Needed: the piece that joins a drone's rotor motor to the end of its arm. The origin is where the motor's upright axis crosses the arm's axis; z runs outward along the arm.

- Arm: carbon tube, 25 mm outside and 23 mm inside, ending at z -34. Two M2.5 screws come through its wall at z -47, 30° to each side of the lowest line.
- Motor: its flat foot lies at the height of the arm's axis. Four M3 threads, 4 mm deep, sit on a 25 mm circle at 45° to the arm. Its bell, 60 mm across, turns from 5.5 mm above the arm's axis upward.
- Two 3.4 mm power leads and one 1.8 mm signal lead come out of the tube and must turn down before the motor.
- A fairing's floor lies 16.5 mm below the axis. Under the motor stands a speed controller, from z -14 to 14 and 24 mm wide, with its top 7.5 mm below the axis.
- The rotor lifts with up to 30 N and twists with 0.8 N m. The motor must stay upright.
- Outdoor use, 900 pieces yearly.

One end must fill a round tube and the other be a flat seat, so I turn the piece from 25 mm bar of 6061 and then mill the seat.

The plug is 20 mm long and 22.85 mm across, which leaves 0.075 mm all round for epoxy. Two tapped holes take the screws that stop it turning, and a 2 mm rim butts on the tube's end.

The seat is a tongue 4 mm thick, level with the arm's axis. At z -15 the lift gives 30 × 15 = 450 N mm; over a section about 24 mm wide (64 mm³) that is 7 MPa. From there to the rim the piece is 8 mm deep, which keeps the stress under 10 MPa as the moment grows.

A 14 mm channel splits that deeper part into two cheeks and cuts into the plug as far as z -43. With the plug's 17 mm bore it gives the leads a way down. The four motor holes are 3.4 mm, with button head screws from below; their heads are 1.65 mm high and stay 1.85 mm clear of the speed controller.

The part in CadQuery (millimetres):

```python
"""Motor mount. z runs out along the arm and -x up; the motor stands on the plane x = 0."""

import cadquery as cq

M3_CLEAR = 3.4
TUBE_D = 25
TUBE_WALL = 1
TUBE_SCREW_M = 2.5
TUBE_PLUG_D = TUBE_D - 2 * TUBE_WALL - 0.15
TUBE_END, MOUNT_PLUG_L, MOUNT_RIM, MOUNT_END, MOUNT_T, MOUNT_BORE, MOUNT_EYE = -34, 20, 2, 14, 4, 17, 11
CHEEK_END, CHEEK_DEEP, CHANNEL_W, CHANNEL_FROM = -15, 8, 14, -43  # the leads run between two cheeks
MOUNT_SCREW_AT, MOUNT_SCREW_ANGLES = -47, (30, -30)  # from underneath, through the tube's wall
FOOT_PCD = 25

MOUNT_FROM, MOUNT_FLOOR = TUBE_END - MOUNT_PLUG_L, TUBE_END - 1
MOUNT_PLUG = [(TUBE_PLUG_D - 1, MOUNT_FROM), (TUBE_PLUG_D, MOUNT_FROM + 0.5), (TUBE_PLUG_D, TUBE_END), (TUBE_D, TUBE_END)]

corners = [*MOUNT_PLUG, (TUBE_D, MOUNT_END), (0, MOUNT_END), (0, MOUNT_FLOOR), (MOUNT_BORE, MOUNT_FLOOR), (MOUNT_BORE, MOUNT_FROM)]
mount = (
    cq.Workplane("XZ")
    .polyline([(d / 2, z) for d, z in corners])
    .close()
    .revolve(360, (0, 0, 0), (0, 1, 0))
)

for x, z in ((-TUBE_D, TUBE_END + MOUNT_RIM), (CHEEK_DEEP, TUBE_END + MOUNT_RIM), (MOUNT_T, CHEEK_END)):
    mount = mount.cut(
        cq.Workplane("XY", origin=(x, 0, z)).box(TUBE_D, 2 * TUBE_D, 2 * TUBE_D, centered=(False, True, False))
    )

channel = cq.Workplane("YZ").workplane(offset=MOUNT_T).slot2D(-2 * CHANNEL_FROM, CHANNEL_W, 90).extrude(TUBE_D)
foot_holes = cq.Workplane("YZ").polarArray(FOOT_PCD / 2, 45, 360, 4).circle(M3_CLEAR / 2).extrude(TUBE_D)
eye = cq.Workplane("YZ").circle(MOUNT_EYE / 2).extrude(TUBE_D)
mount = mount.cut(channel).cut(foot_holes).cut(eye)

for angle in MOUNT_SCREW_ANGLES:
    screw = (
        cq.Workplane("YZ", origin=(TUBE_D / 4, 0, MOUNT_SCREW_AT))
        .circle(TUBE_SCREW_M / 2)
        .extrude(TUBE_D / 4)
        .rotate((0, 0, 0), (0, 0, 1), angle)
    )
    mount = mount.cut(screw)

result = mount
```
